A steel stop sleeve ends the outward stroke of an air cylinder against the floor of an aluminium well. The buffer between them takes the blow. Datum: the sleeve's front face, in mm.

- Sleeve: 19 outside, with a seat 15.5 in diameter and 2.5 deep; the seat's last 0.8 is widened to 16.3.
- A 9.96 rod passes through the middle and must not be rubbed.
- Well: 20 in diameter, flat floor with a 10.6 hole. At full stroke the floor is 3 ahead of the datum.
- Each blow: 0.3 J, with up to 412 N of thrust behind it.
- It must stay on the sleeve when this is drawn back, and be replaceable by hand.
- -20 to 80 °C, with traces of grease.
- 1,500 a year.

Rubber-like polyurethane, TPU, stands repeated blows and grease, and it can be injection moulded with its own fastening. The working part is a 3 mm disc, which sets the stroke's end where the well's floor is. It is 18.6 mm outside, so it has 0.7 mm a side in which to bulge before it meets the well's wall.

A 12 mm bore stays 1 mm off the rod all round. The striking edges are rounded by 0.5 mm, which leaves a flat ring from 13 to 17.6 mm. If the blow peaks at 2.5 kN, an estimate still to be tested, this ring sees 2500/111 = 23 MPa.

The collar carries a 0.4 mm bead that snaps into the seat's wider end. The bead is low enough to strip out of the mould, so the tool needs no slides.

CAD program (CadQuery, mm):

```python
"""Stop buffer. The face on the sleeve is z = 0."""

import cadquery as cq

EDGE = 0.5
BREAK = 0.2
BARB, BARB_W = 0.4, 0.8  # bead that snaps the buffer into the sleeve's seat
SLEEVE_D = 19
BUFFER_T, BUFFER_BORE, BUFFER_COLLAR_D, BUFFER_COLLAR = 3, 12, 15.5, 2.5


def section(*corners):
    """Half section of a round piece, from (diameter, z) corners."""
    return cq.Workplane("XZ").polyline([(d / 2, z) for d, z in corners]).close()


bead_d, foot = BUFFER_COLLAR_D + 2 * BARB, BUFFER_COLLAR - BARB_W
collar = section((0, 0), (BUFFER_COLLAR_D, 0), (BUFFER_COLLAR_D, foot), (bead_d, foot), (bead_d, BUFFER_COLLAR - BARB),
                 (BUFFER_COLLAR_D, BUFFER_COLLAR), (0, BUFFER_COLLAR)).revolve(360, (0, 0), (0, 1))
buffer = (
    cq.Workplane("XY")
    .circle(SLEEVE_D / 2 - BREAK)
    .extrude(-BUFFER_T)
    .union(collar)
    .faces(">Z")
    .workplane()
    .hole(BUFFER_BORE)
    .faces("<Z")
    .edges()
    .fillet(EDGE)
)

result = buffer
```
